This is the iron body of a spring-applied holding brake: it houses the coil that releases the brake and the springs that close it. The datum is its seat on a cast-iron housing; heights run away from it, and angles start from the right.

- Housing: room of Ø153, with a boss of Ø98 in the middle. A plate of Ø97 and screw heads within Ø95 reach up to 22 mm. Four M5 threads on Ø139 from 78.75°.
- Armature: flat ring Ø149 × Ø82, facing the body at 27 mm across a gap of 0.25 mm new, 0.5 worn. Slots on Ø139, open outward, clear what stands on the body's face: 10 mm wide at the Ø8.5 heads of the four mounting screws, 8.3 mm at the spacers.
- Coil: Ø128.8 × Ø110.2 × 21.7 mm; two leads leave at the top, 21.3 mm up.
- Eight springs, Ø7.6, 20.25 mm long when fitted, 135 N each.
- Four spacers Ø8 on Ø139 from 33.75°, held by M5 screws.
- A hub of Ø72 turns in the middle.
- Pull needed at the worn gap: over 1020 N.
- 4,000 a year.

The body must carry flux, so it is mild steel, turned from a slice of hollow bar.

Radius is scarce between boss and coil. A bore of 98.2 mm slides over the Ø98 boss with just enough play and leaves a 5.9 mm wall inside the coil's groove, about 1930 mm² of iron. The groove is 22 mm deep, and the 5 mm floor below it is helped by the iron housing.

Above the screw heads there is room again. There the inner pole widens inward to Ø84 as a 4 mm lip, 1 mm clear of the heads. Its face grows to about 3960 mm², and it still clears the hub. I estimate 1130 N of pull when worn and hot, which is to be tested.

Springs, spacers and mounting screws share the Ø139 circle in the 10 mm outer wall. The eight pockets are 8 mm wide and 20 deep. A notch 6 wide and 8 deep at the top lets the leads out.

The part in build123d (millimetres):

```python
"""Magnet body."""

import math
from functools import cache
from build123d import *

LEAD_IN = 0.5
PITCH = {2: 0.4, 3: 0.5, 4: 0.7, 5: 0.8, 6: 1, 8: 1.25}
CLEARANCE = {3: 3.4, 4: 4.5, 5: 5.5, 6: 6.6, 8: 9}
DRILL_POINT = 140
BRAKE_D = 149
BRAKE_BORE = 98.2
MAGNET_BODY_L = 27
GROOVE_ID, GROOVE_OD, GROOVE_DEPTH = 110, 129, 22
POLE_BORE, POLE_LIP_T = 84, 4  # widens the inner pole, above the screw heads on the housing
NOTCH_W, NOTCH_DEPTH = 6, 8  # for the leads
BRAKE_PCD, SPRING_ANGLE, SPACER_ANGLE, BODY_SCREW_ANGLE = 139, 11.25, 33.75, 78.75
SPRINGS, POCKET_D, POCKET_DEPTH = 8, 8, 20
PLATE_SCREW_DEPTH = 10
DOWN = (Align.CENTER, Align.CENTER, Align.MAX)


def tan(degrees):
    return math.tan(math.radians(degrees))


def polar(radius, degrees):
    return radius * math.cos(math.radians(degrees)), radius * math.sin(math.radians(degrees))


def bolt_circle(diameter, count, start=0):
    return [polar(diameter / 2, start + 360 * k / count) for k in range(count)]


def rounded_polygon(corners):
    """A sketch through (x, y) or (x, y, radius) corners, counterclockwise."""
    with BuildSketch() as outline:
        Polygon(*[c[:2] for c in corners], align=None)
        for x, y, radius in (c for c in corners if len(c) == 3):
            fillet(outline.vertices().sort_by_distance((x, y, 0))[0], radius)
    return outline.sketch


def revolved(profile):
    """A solid of revolution through corners (r, z) or (r, z, fillet)."""
    with BuildPart() as body:
        with BuildSketch(Plane.XZ):
            add(rounded_polygon(profile))
        revolve(axis=Axis.Z)
    return body.part


def tube(outside, bore, length):
    with BuildPart() as ring:
        with BuildSketch():
            Circle(outside / 2)
            Circle(bore / 2, mode=Mode.SUBTRACT)
        extrude(amount=length)
    return ring.part


def drill_point(d):
    return d / 2 / tan(DRILL_POINT / 2)


def tap_drill(d):
    return round(d - PITCH[d] + 0.01, 1)


def drilled_depth(d, depth):
    """Depth of the full core hole under a thread."""
    return depth + 1.6 * PITCH[d]


@cache
def tapped_hole(d, depth):
    """A blind tapped hole from z = 0 down."""
    core, deep = tap_drill(d), drilled_depth(d, depth)
    return revolved([(0, 1), (d / 2, 1), (d / 2, -depth), (core / 2, -depth), (core / 2, -deep), (0, -deep - drill_point(core))])


def on_face(points, z, front=False):
    """Places for holes that enter a face at z from above, or from below if front is set."""
    return [Location((x, y, z), (180 if front else 0, 0, 0)) for x, y in points]


BODY_SCREWS = bolt_circle(BRAKE_PCD, 4, BODY_SCREW_ANGLE)
SPACERS = bolt_circle(BRAKE_PCD, 4, SPACER_ANGLE)
SPRING_POCKETS = bolt_circle(BRAKE_PCD, SPRINGS, SPRING_ANGLE)

r, bore, top = BRAKE_D / 2, BRAKE_BORE / 2, MAGNET_BODY_L
groove = tube(GROOVE_OD, GROOVE_ID, GROOVE_DEPTH)
with BuildPart() as body:
    add(revolved([(bore + LEAD_IN, 0), (r - LEAD_IN, 0), (r, LEAD_IN), (r, top), (POLE_BORE / 2, top), (POLE_BORE / 2, top - POLE_LIP_T), (bore, top - POLE_LIP_T), (bore, LEAD_IN)]))
    with Locations((0, 0, top - GROOVE_DEPTH)):
        add(groove, mode=Mode.SUBTRACT)
    with Locations((0, BRAKE_PCD / 2, top)):
        Box(NOTCH_W, BRAKE_D - GROOVE_OD, NOTCH_DEPTH, align=DOWN, mode=Mode.SUBTRACT)
    with Locations(*on_face(SPRING_POCKETS, top)):
        Cylinder(POCKET_D / 2, POCKET_DEPTH, align=DOWN, mode=Mode.SUBTRACT)
    with Locations(*on_face(BODY_SCREWS, top)):
        Hole(CLEARANCE[5] / 2)
    with Locations(*on_face(SPACERS, top)):
        add(tapped_hole(5, PLATE_SCREW_DEPTH), mode=Mode.SUBTRACT)

result = body.part
```
